A motor's holding brake squeezes its friction disc with 1,225 N, and this is the fixed face that the disc is squeezed against, taking 21 Nm. The disc's lining runs from 72 to 100 mm across. Three tubular posts, 9 mm outside with a 5.3 mm bore, end level with the disc's face on a 112 mm circle at 0, 120 and 240°, with M5 threads beyond them. A 12 mm lead tube passes at radius 58, -15°, motor leads cross close to the plate's other side, 7 mm from the disc, and a 52 mm bearing must go through the centre, followed by the disc's toothed hub, 60 mm across, which then turns with its end 2 mm inside the plate; we need 3,000 a year.

It needs a flat, hard-wearing face and a stiff connection to three posts. C45 sheet is laser-cut, drilled and countersunk in a jig, then ground on both faces to 4.8 mm.

The ring is 102 mm across, 1 mm beyond the lining all round, and its 62 mm bore passes the bearing and clears the hub by 1 mm all round. Only three ears, 15 mm wide, reach out to the posts. A full disc of that size would run into the lead tube; this outline clears it by about 1 mm.

M5 countersunk screws hold the plate through 5.5 mm holes. Their heads lie flush, so the leads behind have about 2 mm and no screw head to chafe on. The 11.2 mm countersinks leave 1.9 mm of ear at each side. Radii of 2 mm ease the corners where the ears meet the ring.

The model, in FreeCAD:

```python
"""Brake plate. Z = 0 is the countersunk face, toward the leads; the disc rubs on the face at Z = 4.8."""

import math

import FreeCAD as App
import Part
from FreeCAD import Vector

LEAD_ANGLE = -15
BRAKE_PCD = 112
DISC_D = 100
BRAKE_PLATE_T = 4.8
BRAKE_BORE = 62
EAR_D = 15
BRAKE_ANGLE = LEAD_ANGLE + 15  # the first spacer (post) stands 15 degrees from the lead tube


def polar(r, angle):
    return Vector(r * math.cos(math.radians(angle)), r * math.sin(math.radians(angle)), 0)


def circle_of(d, count, first=0):
    return [polar(d / 2, first + 360 * k / count) for k in range(count)]


SPACER_HOLES = circle_of(BRAKE_PCD, 3, BRAKE_ANGLE)


def holes(places, d, z, depth, mouth):
    """Holes from the face at z. mouth: a chamfer."""
    r = d / 2
    drill = Part.makeCylinder(r, depth, Vector(0, 0, z))
    sink = Part.makeCone(r + mouth, r, mouth, Vector(0, 0, z))
    hole = drill.fuse(sink)
    return [hole.translated(place) for place in places]


def brake_plate_shape():
    r = DISC_D / 2 + 1
    step = 360 / len(SPACER_HOLES)
    half = math.degrees(math.asin(EAR_D / 2 / r))  # from the middle of an ear to its root
    edges = []
    for k, tip in enumerate(SPACER_HOLES):
        angle = BRAKE_ANGLE + k * step
        side = polar(EAR_D / 2, angle + 90)
        root_1, root_2 = polar(r, angle - half), polar(r, angle + half)
        edges += [
            Part.LineSegment(root_1, tip - side).toShape(),
            Part.Arc(tip - side, tip + polar(EAR_D / 2, angle), tip + side).toShape(),
            Part.LineSegment(tip + side, root_2).toShape(),
            Part.Arc(root_2, polar(r, angle + step / 2), polar(r, angle + step - half)).toShape(),
        ]
    return Part.Face(Part.Wire(edges))


plate = brake_plate_shape().extrude(Vector(0, 0, BRAKE_PLATE_T))

# the upright edges where the ears meet the disc
roots = [
    e for e in plate.Edges
    if abs(e.CenterOfMass.z - BRAKE_PLATE_T / 2) < 0.01
    and abs(math.hypot(e.CenterOfMass.x, e.CenterOfMass.y) - DISC_D / 2 - 1) < 0.01
]
plate = plate.makeFillet(2, roots)

plate = plate.cut(Part.makeCylinder(BRAKE_BORE / 2, BRAKE_PLATE_T))
for hole in holes(SPACER_HOLES, 5.5, 0, BRAKE_PLATE_T, mouth=(11.2 - 5.5) / 2):  # ISO 10642 M5
    plate = plate.cut(hole)

result = plate
Part.show(result)
```
